The battery of a tracked carrier is lifted out through an opening 418 mm wide and 281 mm long. We need its lid, 200 a year. It must keep rain out by pressing on a flat foam seal round the opening, which spacers hold to 3 mm, and it must bear a knee, 500 N. The frame offers a 17 mm rim all round.

A recessed handle goes into it, centred across and 40.5 mm forward of the middle: its dish is 72 mm wide and 124 long, under a flange held by six M4 screws. Three lie 69 mm in front of the handle's centre and three 69 mm behind, on the centreline and 36 mm to each side.

A flat plate is the cheapest lid that seals, and 3.04 mm of 5052 aluminium is stiff enough. For a knee in the middle, I count only the 170 mm of plate beside the handle's cut-out: 500 × 281 / 4 = 35 N·m on 262 mm³ is 134 MPa, below the alloy's yield of about 195.

The lid measures 452 × 315 mm and so covers the whole rim. Ten M6 screws hold it, 8.5 mm in from the edge and therefore in the middle of the seal. They are at most 155 mm apart along each edge, so that the foam is pressed throughout. Ten screws make a battery change slow, which is the price of a flat lid without latches.

The handle's dish drops into a 73 × 125 mm opening with half a millimetre all round. Everything is cut in one laser pass, without bends.

The model, in build123d:

```python
"""Hatch. Forward is -y; the origin lies 227.5 mm behind the lid's middle, level with its underside."""

import math
from build123d import *

GA11 = 3.04
CLEAR = {3: 3.4, 4: 4.5, 5: 5.5, 6: 6.6, 8: 9, 10: 11, 14: 15.5}  # ISO 273 clearance holes
SIDES = (-1, 1)
SCREW_EDGE = 8.5
HATCH_W, HATCH_L, HATCH_Y = 452, 315, -227.5
HATCH_SCREWS = [(x, HATCH_Y + s * (HATCH_L / 2 - SCREW_EDGE)) for x in (-155, 0, 155) for s in SIDES] + [(s * (HATCH_W / 2 - SCREW_EDGE), HATCH_Y + y) for s in SIDES for y in (-60, 60)]
PULL_Y = -268
DISH_W = 72
DISH_L = 124
DISH_R = 10
PULL_SCREWS = [(x, y) for x in (-36, 0, 36) for y in (-69, 69)]


def outline(*corners):
    """A polygon; a corner's third number is its radius."""
    with BuildSketch(mode=Mode.PRIVATE) as shape:
        Polygon(*[c[:2] for c in corners], align=None)
        for radius in sorted({c[2] for c in corners if len(c) > 2}):
            fillet([v for v in shape.vertices() if any(c[2:] == (radius,) and math.dist(c[:2], (v.X, v.Y)) < 1e-4 for c in corners)], radius)
    return shape.sketch


def holes(diameter, places):
    """Round holes in the open sketch."""
    with Locations(*places):
        Circle(diameter / 2, mode=Mode.SUBTRACT)


def hatch_outline(inset=0):
    x, y = HATCH_W / 2 - inset, HATCH_L / 2 - inset
    return outline((x, HATCH_Y - y, 8), (x, HATCH_Y + y, 8), (-x, HATCH_Y + y, 8), (-x, HATCH_Y - y, 8))


with BuildPart() as hatch:
    with BuildSketch():
        add(hatch_outline())
        holes(CLEAR[6], HATCH_SCREWS)
        holes(CLEAR[4], [(x, PULL_Y + y) for x, y in PULL_SCREWS])
        with Locations((0, PULL_Y)):
            RectangleRounded(DISH_W + 1, DISH_L + 1, DISH_R, mode=Mode.SUBTRACT)
    extrude(amount=GA11)

result = hatch.part
```
